Behind the door plate of a gun cabinet, this part carries the lock and shuts in a hardened drill guard that is to be neither drilled nor welded. Positions are from the lock's centre, seen from the front: x to the right, z up.
- Lock: four M6 screws on a pattern 41.3 wide and 66.7 mm high. They reach 5.5 mm past its mounting face.
- Battery holder: two M4 screws at x = ±31, z = -74 mm.
- Guide bush of the boltwork: one M8 screw at x = 0, z = 69.5 mm, reaching 5.6 mm past the same face.
- The guard lies loose and flush in a window of the door's inner sheet, from x = -35.2 to 63.2 and z = -47.2 to 83.2 mm.
- A welded bracket lies over the window from x = 38 mm to the right, between z = -11.5 and 36.5 mm.
- No screw may touch the guard.
- The lock passes on 0.7 kN sideways when the handle is forced.
- 2,000 a year.

The screws settle the thickness. They reach up to 5.6 mm past the mounting face, and the hard guard lies directly behind. A 6 mm plate takes the full thread and leaves 0.4 mm before the guard. A 3 mm sheet would hold the M6 screws by three turns and let them run into the guard.

The outline follows from the window. At 76 mm wide the plate laps the window's left edge by 2.8 mm and butts against the bracket on the right. It runs from 92 mm above the lock's centre to 93 mm below, so it covers the window's top and bottom edges and has room for the battery holder.

I use S235, because the plate is welded to the door and tapped. It is laser cut with 6 mm corners; the seven threads are drilled and tapped afterwards, and masked when the door is powder coated.

The part in CadQuery (millimetres):

```python
"""Mounting plate, drawn from the lock's centre: x to the right, y up (the brief's z).

z = 0 is the lock's mounting face; z = 6 is the face toward the guard.
"""

import cadquery as cq

THICK = 6
TAIL_H = 50
TAIL_CLEAR = 2
LOCK_H = 85
LOCK_PITCH = (41.3, 66.7)
LOCK_Z = -TAIL_H / 2 - TAIL_CLEAR - LOCK_H / 2
MOUNT_W = 76
MOUNT_TOP = 92
MOUNT_H = 185
BATTERY_DROP = 74
HOLDER_SCREWS = (-31, 31)

plate = (
    cq.Workplane("XY", origin=(0, MOUNT_TOP - MOUNT_H / 2, 0))
    .box(MOUNT_W, MOUNT_H, THICK, centered=(True, True, False))
    .edges("|Z")
    .fillet(THICK)
    .faces(">Z")
    .workplane(origin=(0, 0, THICK))
    .rarray(*LOCK_PITCH, 2, 2)
    .hole(6)
    .pushPoints([(x, -BATTERY_DROP) for x in HOLDER_SCREWS])
    .hole(4)
    .pushPoints([(0, -LOCK_Z)])
    .hole(8)
)

result = plate
```
